Two plastic covers of a drone's body meet rim to rim with a 2 mm gap, which must be closed against rain, dust and spray drift between the four arms. Seen from above, the covers' outer face is a square of 244 mm across the flats whose corners are cut at 276 mm across, with 30 mm radii; each rim offers a flat land from 2 mm inside that face to 2.5 mm outside it. Each arm leaves through the middle of a cut corner in a rubber collar of 36 mm diameter, which the seal must meet; the covers are opened for service, and 2,500 bodies are built a year.

The covers are light and held by a few small screws, so the seal has to yield easily: closed-cell foam. A 3 mm sheet in a 2 mm gap is squeezed by a third, which also takes up some warp in the rims.

The collars interrupt the rim four times, so I make four equal strips instead of one ring, 10,000 a year. Each covers one side and turns round both bends onto the cut corners. A steel-rule die cuts them from sheet, bends included, so nothing has to be forced round a radius.

The strip is 4 mm wide on a 4.5 mm land, from 1.8 mm inside the covers' face to 2.2 mm outside it, and so stays hidden under the rims. Its ends are cut parallel to the arm, 18 mm from the arm's axis, and butt against the collar's side.

The part in build123d (millimetres):

```python
"""Cover gasket. One side's length of the rim seal, from collar to collar."""

import math
from build123d import *

BODY_HALF, BODY_CORNER, BODY_R, COVER_WALL = 122, 138, 30, 2
RIM_W = 2.5
GASKET_T = 3
COLLAR_D = 36


def body_plan(inset, z=0):
    """The body seen from above: a square whose corners are cut for the arms."""
    half = BODY_HALF - inset
    short = (BODY_CORNER - inset) * math.sqrt(2) - half
    with BuildSketch(Plane.XY.offset(z)) as plan:
        Polygon((half, short), (short, half), (-short, half), (-half, short), (-half, -short), (-short, -half), (short, -half), (half, -short), align=None)
        fillet(plan.vertices(), BODY_R - inset)
    return plan.sketch


with BuildPart() as gasket:
    with BuildSketch():
        add(body_plan(-RIM_W + 0.3))
        add(body_plan(COVER_WALL - 0.2), mode=Mode.SUBTRACT)
        tip = COLLAR_D / math.sqrt(2)
        Polygon((0, tip), (BODY_HALF, tip + BODY_HALF), (-BODY_HALF, tip + BODY_HALF), align=None, mode=Mode.INTERSECT)
    extrude(amount=GASKET_T)

result = gasket.part
```
